One wall of a camera head carries an end of its tilt shaft. Use the tilt axis and the head's middle plane as datum: x outward, y to the rear, z up.

- Bearing 20 × 37 × 9, from x 27 to 36; shaft seal 20 × 30 × 5 outside it.
- A flange on the shaft turns from x 45 outward. A 3 mm pin on the pod reaches in to x 41.5 at radius 38, straight down when level. Stop it just beyond 90° each way, against 4 N m.
- Roof plate at z 74, with M3 screws at x 40, y 0 and ±45.
- Covers: inner faces at y ±59.5, behind 1 mm of squeezed foam, and at z -43.5, with M3 screws at x 40, y ±45.
- Inside, at x 36: M3 for a circuit board at (y, z) (-43, -30) and (-43, 58), and for a read head at (±7, -30).

A hand on the pod loads the bearing with 275 N. Damp air. 100 a year.

Bearing and seal must share an axis, so I mill the plate from 6061 and bore both seats from inside in one setting. The bearing's seat is 0.03 mm under size for grip. The seal's 30 mm seat follows, and a 24 mm hole lets the shaft out.

The plate is 8 mm thick, from x 36 to 44. A boss, 46 mm across and 9 mm high, takes the bearing, so the whole plate need not be 17 mm thick. The outer face stays 1 mm from the turning flange.

An arc groove in that face, 5 mm wide and 3 mm deep, stops the pin at about 94.5°. At 4 N m the pin pushes with 4 / 0.038 = 105 N, and 5 mm of metal remain behind the groove.

The plate is 117 mm long, which leaves 1 mm for the foam at each end. M3 threads in its edges have 2.5 mm of metal on both sides. Powder coat keeps off the damp. It is 0.06 to 0.1 mm thick, which would spoil the bearing's fit and choke the threads, so I mask both seats and every M3 hole. The four holes for the board and the read head go right through the wall, and threadlocker on their threads seals them.

The model, in CadQuery:

```python
"""Head side plate right. Carries the board and the encoder's reader."""

import math
import cadquery as cq

SKIN = 1.5
GASKET_SEAT = 1
TILT_Z = 55
HEAD_HALF_W, HEAD_HALF_L, HEAD_BELOW, HEAD_TOP_Z = 44, 61, 45, 139
GRIP = 0.03
READER_R = 30
READER_PITCH = 14
TILT_BEARING = (20, 37, 9)
TILT_SEAL = (20, 30, 5)
CHEEK_T, ROOF_T, ROOF_SCREW_Y, COVER_SCREW = 8, 10, 45, (25, 45)
CHEEK_X = HEAD_HALF_W - CHEEK_T  # the side plates' inner faces
BOSS_X, BOSS_D, SEAL_LIP = CHEEK_X - TILT_BEARING[2], 46, 24
STOP_R, STOP_ANGLE, STOP_PIN, STOP_DEEP = 38, 93, 3, 3
HEAD_BOARD_AT = (-43, 14)
AXIS_HOLES = 44
PITCH = {2.5: 0.45, 3: 0.5, 4: 0.7, 5: 0.8, 6: 1, 8: 1.25}  # ISO metric coarse


def polar(radius, angle):
    return radius * math.cos(math.radians(angle)), radius * math.sin(math.radians(angle))


def tapped(m, depth):
    """A blind tapped hole along -z: the thread, three pitches of core hole, and the drill's point."""
    core, floor = m - PITCH[m], -depth - 3 * PITCH[m]
    tip = floor - core / 2 / math.tan(math.radians(70))
    return (
        cq.Workplane("XZ")
        .polyline([(0, 0), (m / 2, 0), (m / 2, -depth), (core / 2, -depth), (core / 2, floor), (0, tip)])
        .close()
        .revolve(360, (0, 0, 0), (0, 1, 0))
    )


def seat(x, *steps):
    """A stepped bore along +x from a face at x, by (diameter, depth from the face), with a lead-in of 0.5 at its mouth."""
    corners, start = [(x, 0), (x, steps[0][0] / 2 + 0.5)], 0.5
    for d, depth in steps:
        corners += [(x + start, d / 2), (x + depth, d / 2)]
        start = depth
    return cq.Workplane("XY").polyline(corners + [(x + start, 0)]).close().revolve(360, (0, 0, 0), (1, 0, 0))


ROOF_Z = HEAD_TOP_Z - TILT_Z
CHEEK_HALF_L, CHEEK_LOW = HEAD_HALF_L - SKIN - GASKET_SEAT, SKIN - HEAD_BELOW
HEAD_STANDOFFS = [(HEAD_BOARD_AT[0], HEAD_BOARD_AT[1] + s * AXIS_HOLES) for s in (-1, 1)]


def head_side_plate():
    """Stands on the right; the left one is turned round. Bearing and seal are seated from inside."""
    top = ROOF_Z - ROOF_T
    plate = (
        cq.Workplane("YZ", origin=(CHEEK_X, 0, 0))
        .center(0, (top + CHEEK_LOW) / 2)
        .rect(2 * CHEEK_HALF_L, top - CHEEK_LOW)
        .extrude(CHEEK_T)
        .edges("|X and <Z")
        .fillet(2 * SKIN)
    )
    boss = cq.Workplane("YZ", origin=(BOSS_X, 0, 0)).circle(BOSS_D / 2).extrude(TILT_BEARING[2])
    plate = plate.union(boss).cut(
        seat(
            BOSS_X,
            (TILT_BEARING[1] - GRIP, TILT_BEARING[2]),
            (TILT_SEAL[1], TILT_BEARING[2] + 1 + TILT_SEAL[2]),
            (SEAL_LIP, HEAD_HALF_W - BOSS_X),
        )
    )

    # the stop pin's groove
    half = (STOP_PIN + 2) / 2
    end = STOP_ANGLE - 90
    outer_y, outer_z = polar(STOP_R + half, end)
    inner_y, inner_z = polar(STOP_R - half, end)
    mid_y, mid_z = polar(STOP_R, end)
    out_y, out_z = polar(half, end + 90)
    tip_y, tip_z = mid_y + out_y, mid_z + out_z
    groove = (
        cq.Workplane("YZ", origin=(HEAD_HALF_W, 0, 0))
        .moveTo(-outer_y, outer_z)
        .threePointArc((0, -STOP_R - half), (outer_y, outer_z))
        .threePointArc((tip_y, tip_z), (inner_y, inner_z))
        .threePointArc((0, -STOP_R + half), (-inner_y, inner_z))
        .threePointArc((-tip_y, tip_z), (-outer_y, outer_z))
        .close()
        .extrude(-STOP_DEEP)
    )
    plate = plate.cut(groove)

    screw_x = CHEEK_X + CHEEK_T / 2
    for k in (-1, 0, 1):
        plate = plate.cut(tapped(3, 11).translate((screw_x, k * ROOF_SCREW_Y, top)))
    for s in (-1, 1):
        screw = tapped(3, 6).rotate((0, 0, 0), (1, 0, 0), 180)
        plate = plate.cut(screw.translate((screw_x, s * COVER_SCREW[1], CHEEK_LOW)))
    return plate


holes = (
    cq.Workplane("YZ", origin=(HEAD_HALF_W, 0, 0))
    .pushPoints(HEAD_STANDOFFS + [(s * READER_PITCH / 2, -READER_R) for s in (-1, 1)])
    .circle(3 / 2)
    .extrude(-CHEEK_T)
)

result = head_side_plate().cut(holes)
```
